Design a swinging knife for a rotary mower that meets stones daily. Each machine has two, so 800 a year plus spares, and dealers sharpen them on a bench grinder.

The pivot is 120 mm from the crankshaft, which turns at 3,000 rpm, clockwise from above. The knife hangs on a hardened bush with a journal 17.7 mm across and 3.92 mm long, between the carrier above and a 28 mm flange below. It should keep about 0.5 mm of play along the bush.

The tips must sweep a 510 mm circle. The cutting plane is 12.1 mm below the knife's underside at the pivot, because the flange and bolt head there hang 9.4 mm down.

A knife that hits something folds back under the carrier, and the spin throws it out again.

The knife needs a hard edge and a tough body, so I use 42CrMo4 at 45 HRC. It is laser-cut and bent soft, hardened in oil, tempered at about 430 °C, then ground and painted. Tempering at about 340 °C would leave 50 HRC, but there this steel is brittle, and a stone could break the knife.

It is 3.42 mm thick, which leaves the 0.5 mm of play on the journal, and 50 mm wide. Its 18 mm hole has 0.3 mm clearance. A ramp from 36 to 61 mm beyond the pivot drops the outer part 12.1 mm, so the edge cuts below the bolt head.

That crank is the highly stressed place. The level part beyond it alone pulls about 2.2 kN, and 2.2 kN × 12.1 mm / (50 × 3.42² / 6) = 273 MPa of bending. Mild steel would start to yield there; hardened steel doesn't.

The cutting edge steps 7 mm forward of the body over the outer 55 mm. Its 30° bevel is on the upper face, with a 0.4 mm land, so a dealer can regrind it from above without changing the cutting plane.

The model, in CadQuery:

```python
"""Knife."""

from math import atan2, radians, sqrt, tan
import cadquery as cq

KNIFE_T = 3.42
CUT_Z = 75  # height of the cutting plane above the ground
CUT_W = 510
CARRIER_Z = 91
KNIFE_BOLT_R = 120
KNIFE_W, KNIFE_HEEL, KNIFE_RAMP_AT, KNIFE_RAMP, KNIFE_BEND_R = 50, 25, 36, 25, 9
KNIFE_EDGE_AT, KNIFE_EDGE_OUT, KNIFE_BEVEL, KNIFE_LAND = 78, 7, 30, 0.4
KNIFE_HOLE = 18
KNIFE_LIFT = 0.5
KNIFE_Z = CARRIER_Z - KNIFE_LIFT - KNIFE_T


def round_edges(body, edges):
    """Fillet the edges whose midpoints are given, each with its own radius."""
    for midpoint, r in edges:
        body = body.edges(cq.selectors.NearestToPointSelector(midpoint)).fillet(r)
    return body


KNIFE_EDGE_Y = -KNIFE_W / 2 - KNIFE_EDGE_OUT
KNIFE_TIP = sqrt((CUT_W / 2) ** 2 - KNIFE_EDGE_Y ** 2) - KNIFE_BOLT_R


def knife_blank():
    """The knife before grinding, about its bolt, with the cutting plane at z = 0."""
    rise, half = KNIFE_Z - CUT_Z, KNIFE_W / 2
    ramp_end = KNIFE_RAMP_AT + KNIFE_RAMP
    shift = KNIFE_T * tan(atan2(rise, KNIFE_RAMP) / 2)  # the upper bend corners lie this much further out

    sheet = (
        cq.Workplane("XZ")
        .workplane(offset=-KNIFE_W)
        .polyline([
            (-KNIFE_HEEL, rise),
            (KNIFE_RAMP_AT, rise),
            (ramp_end, 0),
            (KNIFE_TIP, 0),
            (KNIFE_TIP, KNIFE_T),
            (ramp_end + shift, KNIFE_T),
            (KNIFE_RAMP_AT + shift, rise + KNIFE_T),
            (-KNIFE_HEEL, rise + KNIFE_T),
        ])
        .close()
        .extrude(2 * KNIFE_W)
    )
    sheet = round_edges(sheet, [
        ((KNIFE_RAMP_AT, 0, rise), KNIFE_BEND_R),
        ((KNIFE_RAMP_AT + shift, 0, rise + KNIFE_T), KNIFE_BEND_R + KNIFE_T),
        ((ramp_end, 0, 0), KNIFE_BEND_R + KNIFE_T),
        ((ramp_end + shift, 0, KNIFE_T), KNIFE_BEND_R),
    ])

    plan = (
        cq.Workplane("XY")
        .polyline([
            (-KNIFE_HEEL, -half),
            (KNIFE_EDGE_AT - KNIFE_EDGE_OUT, -half),
            (KNIFE_EDGE_AT, KNIFE_EDGE_Y),
            (KNIFE_TIP, KNIFE_EDGE_Y),
            (KNIFE_TIP, half),
            (-KNIFE_HEEL, half),
        ])
        .close()
        .extrude(2 * rise)
    )
    plan = round_edges(plan, [
        ((-KNIFE_HEEL, -half, rise), 12),
        ((KNIFE_EDGE_AT - KNIFE_EDGE_OUT, -half, rise), 4),
        ((KNIFE_TIP, half, rise), 6),
        ((-KNIFE_HEEL, half, rise), 12),
    ])

    hole = cq.Workplane("XY").circle(KNIFE_HOLE / 2).extrude(2 * rise)
    return sheet.intersect(plan).cut(hole)


y, run = KNIFE_EDGE_Y - KNIFE_LAND / tan(radians(KNIFE_BEVEL)), KNIFE_T / tan(radians(KNIFE_BEVEL))
bevel = (
    cq.Workplane("YZ")
    .polyline([(y, 0), (y + run, KNIFE_T), (y, KNIFE_T)])
    .close()
    .extrude(KNIFE_TIP)
)

result = knife_blank().cut(bevel)
```
